Two joints of the rover, the mast head's tilt and the arm's wrist, end in the same gear. We need two a year.

It sits on a 7.95 mm hinge pin, and turns with a printed link that lies against one face. Four 4.8 mm pins at (±4, 12) and (±12, 4) mm from the axis tie it to the link. The head and the wrist face opposite ways, so the pattern should work from either side and either way up.

At the head a 24-tooth pinion drives it from 32 mm away, with teeth 4 mm wide and up to 2.9 N m at the joint. At the wrist an 8-tooth pinion is 24 mm away, and the joint sees up to 1.9 N m. All teeth are module 1, 20°. The wrist leaves 7.7 mm along the axis. Motion is slow and occasional, in dry dust.

Both centre distances give the same answer: 2 × 32 − 24 and 2 × 24 − 8 are both 40 teeth, so the pitch diameter is 40 mm. I make the gear 6 mm wide, which leaves play in the wrist's 7.7 mm.

The head sets the load: 2.9 N m at 20 mm radius is 145 N, on only 4 mm of tooth width. With a form factor of about 0.39 the root sees 145/(4 × 0.39) = 93 MPa. Aluminium 6061-T6 yields near 275 MPa, and for slow, rare motion it needs no hardening. It is also light, high on the mast and far out on the arm.

The blank is turned, reamed to 8 mm and hobbed, with 0.12 mm taken off the teeth as backlash. Both ends of the bore have a 0.4 mm lead-in.

Eight pin holes rather than four make the pattern symmetrical. They leave 3.7 mm of metal below the tooth roots.

The part in build123d (millimetres):

```python
"""Joint gear."""

import math
from functools import cache
from build123d import *

HOLE = 4.8  # pin hole
RIM, RIM_DEPTH = 6.2, 0.8  # counterbore of a pin hole
LEAD_IN = 0.4  # at both ends of the bore
BACKLASH = 0.12  # off each gear's teeth; all gears are module 1
GEAR_W = 6
JOINT_TEETH = 40
GEAR_PINS = [(a * u, b * v) for u, v in ((4, 12), (12, 4)) for a in (1, -1) for b in (1, -1)]
HINGE_D = 8
AXES = {"x": Vector(1, 0, 0), "y": Vector(0, 1, 0), "z": Vector(0, 0, 1)}
SIDES = (1, -1)


def across(axis, at):
    return {"x": Plane.YZ.offset(at), "y": Plane.XZ.offset(-at), "z": Plane.XY.offset(at)}[axis]


def spot(axis, at, point):
    return across(axis, at).from_local_coords(tuple(point))


def polar(radius, degrees):
    return radius * math.cos(math.radians(degrees)), radius * math.sin(math.radians(degrees))


def holes(axis, start, end, points, rims=1):
    """Pin holes, counterbored at start (rims=1), at both ends (2) or not at all (0)."""
    depth = abs(end - start)
    mouth = [(RIM / 2, 0), (RIM / 2, RIM_DEPTH), (HOLE / 2, RIM_DEPTH)] if rims else [(HOLE / 2, 0)]
    floor = [(HOLE / 2, depth - RIM_DEPTH), (RIM / 2, depth - RIM_DEPTH), (RIM / 2, depth)] if rims == 2 else [(HOLE / 2, depth)]
    one = turned((0, 0), *mouth, *floor, (0, depth))
    return [Plane(spot(axis, start, p), z_dir=AXES[axis] * (end - start)) * one for p in points]


def eased(axis, start, end, points, d, flare):
    r, depth = d / 2, abs(end - start)
    one = turned((0, 0), (r + flare, 0), (r, LEAD_IN), (r, depth - LEAD_IN), (r + flare, depth), (0, depth))
    return [Plane(spot(axis, min(start, end), p), z_dir=AXES[axis]) * one for p in points]


def bores(axis, start, end, points, d):
    """Holes with a lead-in at each end."""
    return eased(axis, start, end, points, d, LEAD_IN)


def turned(*profile):
    """A solid of revolution about z, through (radius, z) corners."""
    return Solid.revolve(Face(Wire.make_polygon([(r, 0, z) for r, z in profile])), 360, Axis.Z)


def pad(*features):
    add([s for f in features for s in f])


def cut(*features):
    add([s for f in features for s in f], mode=Mode.SUBTRACT)


def tooth_half(teeth, radius):
    """Half a tooth's angle at this radius: a 20 degree involute, undercut where a rack's tip would pass."""
    r, pressure = teeth / 2, math.radians(20)
    roll = math.acos(min(r * math.cos(pressure) / radius, 1))
    half = (math.pi / 2 - BACKLASH) / teeth + math.tan(pressure) - pressure - math.tan(roll) + roll
    s, tip = math.sqrt(max(radius**2 - (r - 1) ** 2, 0)), math.pi / 4 - math.tan(pressure) + BACKLASH / 2
    return min(half, *(math.pi / teeth - math.atan(k * s / (r - 1)) + (k * s - tip) / r for k in SIDES)) if teeth < 17 else half


def gear_face(teeth):
    """With a tooth on +x."""
    radii = [teeth / 2 + h for h in (-1.25, -0.7, -0.2, 0.4, 1)]
    edges = []
    for k in range(teeth):
        rise, fall, after = ([polar(r, math.degrees(2 * math.pi * n / teeth + s * tooth_half(teeth, r))) for r in radii] for n, s in ((k, -1), (k, 1), (k + 1, -1)))
        edges += [Edge.make_spline([Vector(p) for p in rise]), Edge.make_line(rise[-1], fall[-1])]
        edges += [Edge.make_spline([Vector(p) for p in fall[::-1]]), Edge.make_line(fall[0], after[0])]
    return Face(Wire(edges))


def toothed(teeth, start, end):
    """A spur gear along z."""
    return [Solid.extrude(Pos(0, 0, start) * gear_face(teeth), (0, 0, end - start))]


def gear_fixings():
    """A gear runs on its link's hinge pin, and is pinned to the link."""
    return bores("z", -GEAR_W / 2, GEAR_W / 2, [(0, 0)], HINGE_D) + holes("z", -GEAR_W, GEAR_W, GEAR_PINS, 0)


@cache
def make_joint_gear():
    """Of tilt and wrist."""
    with BuildPart() as gear:
        pad(toothed(JOINT_TEETH, -GEAR_W / 2, GEAR_W / 2))
        cut(gear_fixings())
    return gear.part


result = make_joint_gear()
```
